Inside a mower's turret, a satellite antenna and a ring-shaped light board need one common support.

Datum: turret axis, z = 0 on the posts that carry the part.

1. Three posts at radius 42, at 60, 180 and 300 degrees, with 4.2 mm screws. The lid's hollow feet, about 14 mm across, clamp the part there, 2.4 mm above the posts.
2. A camera's top lies 2 mm below z = 0, out to radius 90.
3. The antenna is 62 mm across, weighs 70 g and is taped on in the centre. Its lead leaves downward from its middle.
4. The light board is a ring from radius 74 to 104, with its underside at z = 10. It has six 2.9 mm screws at radius 80, from 30 degrees in steps of 60.
5. The light board's lead, with its plug, goes down at radius 60, 120 degrees.
6. Dry, warm, shaken by driving.
7. 100,000 pieces a year.

With the camera 2 mm below, nothing may hang under the plate. All stiffness has to stand on top, round the antenna.

The lid's feet fix the thickness at 2.4 mm. A disc of 176 mm that thin would flutter as the mower drives, so it gets a rim 6 mm high and six radial ribs, which start just outside the antenna. Each rib runs through one of the light board's bosses and braces it. The ribs lie 30 degrees away from the clamped places, so the lid's feet find flat ground.

Injection moulding in PC-ABS forms the six 10 mm bosses with the plate; a sheet-metal plate would need six separate spacers. PC-ABS stays stiff in the warm turret, and little sunlight reaches it.

A 12 mm hole in the middle passes the antenna's lead, and a 16 mm hole the light board's plug. The mould opens straight, without slides.

CAD program (CadQuery, mm):

```python
"""Antenna plate. Ribbed round plate that carries the antenna and the light board."""

import math
import cadquery as cq

THIN = 2.4
RIB = 1.8
DRAFT = 1
CLEAR = 4.6
SMALL_PILOT = 2.3
SMALL_BOSS = 6.2
TURRET_POSTS = (42, 3, 180)
TURRET_POST_Z = 254
ANTENNA = (62, 13)
LIGHT_PLUG_ANGLE = 120
PLATE_HOLE_R = 60
LIGHT_SCREW_R = 80
LIGHT_Z = 264
PLATE_R = 88


def lean(height, degrees=DRAFT):
    """What a drafted face gains over its height."""
    return abs(height) * math.tan(math.radians(degrees))


def polar(radius, degrees):
    return radius * math.cos(math.radians(degrees)), radius * math.sin(math.radians(degrees))


def circle_of(radius, count, start=0):
    return [polar(radius, start + 360 * k / count) for k in range(count)]


def pin(d, root, tip, draft=DRAFT):
    """A round post or core of diameter d at its tip, wider toward its root."""
    return cq.Solid.makeCone(
        d / 2 + lean(tip - root, draft),
        d / 2,
        abs(tip - root),
        cq.Vector(0, 0, root),
        cq.Vector(0, 0, math.copysign(1, tip - root)),
    )


def cored(d, mouth, end):
    """A moulded hole with the least draft; its diameter is d just inside its mouth."""
    return pin(d - 2 * lean(abs(end - mouth) - 4, 0.55), mouth, end, 0.55)


def rib(start, end, root, tip, thick=RIB):
    """A drafted rib along x from start to end, so thick at its tip."""
    length, grow = end - start, lean(tip - root, 0.6)
    return (
        cq.Workplane("XY", origin=((start + end) / 2, 0, root))
        .rect(length + 2 * grow, thick + 2 * grow)
        .workplane(offset=tip - root)
        .rect(length, thick)
        .loft(ruled=True)
    )


rim, board = 6, LIGHT_Z - TURRET_POST_Z
light_screws = circle_of(LIGHT_SCREW_R, 6, 30)

plate = (
    cq.Workplane("XZ")
    .polyline([(6, 0), (PLATE_R, 0), (PLATE_R - 0.1, rim), (PLATE_R - 1.9, rim), (PLATE_R - 2, THIN), (6.1, THIN)])
    .close()
    .revolve(360, (0, 0, 0), (0, 1, 0))
)

spoke = rib(ANTENNA[0] / 2 + 1.5, PLATE_R - 1, 1, rim - 1)
for a in range(30, 360, 60):
    plate = plate.union(spoke.rotate((0, 0, 0), (0, 0, 1), a))

boss = pin(SMALL_BOSS, 1, board)
pilot = cored(SMALL_PILOT, board, 1)
plate = plate.union(cq.Workplane("XY").pushPoints(light_screws).eachpoint(lambda loc: boss.moved(loc)))
plate = plate.cut(cq.Workplane("XY").pushPoints(light_screws).eachpoint(lambda loc: pilot.moved(loc)))

plate = plate.cut(cq.Workplane("XY").pushPoints(circle_of(*TURRET_POSTS)).circle(CLEAR / 2).extrude(THIN))
plate = plate.cut(cq.Workplane("XY").pushPoints([polar(PLATE_HOLE_R, LIGHT_PLUG_ANGLE)]).circle(16 / 2).extrude(THIN))

result = plate
```
